- Carries 100 A from a contact jaw to a terminal bar that lies lower down and further back.
- Datum: front face of the steel bracket behind it, midway between two M6 bolts 15 mm apart.
- Jaw: its front face is 6.7 mm in front of the datum; the M6 bolts clamp the strap on it. The jaw's base ends 11 mm below the bolts.
- Terminal bar: 28 mm wide, its level top face 38 mm below the datum. One M10 bolt joins it, 9 mm behind the datum, with a 23 mm washer on top.
- Steel in between reaches 22 mm below the datum. Cheeks either side are 49 mm apart.
- The line wire may pull the terminal bar rearward with 150 N, 69 mm below the datum.
- Open air and rain; 3,000 a year.

The strap has to pass under the steel and come up in front of it, so it is an L: an upright leg on the jaw and a level leg that runs back over the terminal bar.

It is copper, 28 × 4 mm. Beside the M6 holes (28 - 13.2) × 4 = 59 mm² remain, or 1.7 A/mm².

The wire's pull bends the upright leg over the jaw's lower edge: 150 N × 58 mm / 75 mm³ = 116 MPa. Soft copper would give way, so the sheet is hard-rolled, and its bend has a 4 mm inside radius.

The level leg's upper face is 34 mm down, 12 mm under the steel. It ends 21 mm behind the datum, 12 mm past the M10 hole, and the washer sits clear of the bend.

It is laser-cut and bent once.

The model, in FreeCAD:

```python
"""Terminal strap."""

import FreeCAD as App
import Part
from FreeCAD import Vector

M6_HOLE = 6.6
M10_HOLE = 11
JAW_T = 1.5
SPRING_T = 1.2
CONTACT_BOLT_Y = 7.5
JAW_FOOT = -11
BAR_T = 4
BAR_W = 28
BAR_X = SPRING_T + JAW_T
LAP_X = -9
LAP_Z = -38
LAP_END = 12
HINGE_T = 4


def bent(points, thickness, radius):
    """Section of a strip with one square bend to the left; the metal lies left of the line."""
    start, corner, end = points
    u = (corner - start).normalize()
    v = (end - corner).normalize()
    middle = (u - v).normalize()
    centre = corner + (v - u) * radius
    inner = radius - thickness
    start_in = start + v * thickness
    end_in = end - u * thickness
    section = Part.Wire([
        Part.makeLine(start, centre - v * radius),
        Part.Arc(centre - v * radius, centre + middle * radius, centre + u * radius).toShape(),
        Part.makeLine(centre + u * radius, end),
        Part.makeLine(end, end_in),
        Part.makeLine(end_in, centre + u * inner),
        Part.Arc(centre + u * inner, centre + middle * inner, centre - v * inner).toShape(),
        Part.makeLine(centre - v * inner, start_in),
        Part.makeLine(start_in, start),
    ])
    return Part.Face(section)


x = HINGE_T + BAR_X + BAR_T
y = -BAR_W / 2
points = [Vector(LAP_X - LAP_END, y, LAP_Z), Vector(x, y, LAP_Z), Vector(x, y, -JAW_FOOT)]
part = bent(points, BAR_T, 2 * BAR_T).extrude(Vector(0, BAR_W, 0))

holes = [
    Part.makeCylinder(M6_HOLE / 2, x + 1, Vector(0, side * CONTACT_BOLT_Y, 0), Vector(1, 0, 0))
    for side in (-1, 1)
]
holes.append(Part.makeCylinder(M10_HOLE / 2, BAR_T + 2, Vector(LAP_X, 0, LAP_Z - 1)))

result = part.cut(holes)
Part.show(result)
```
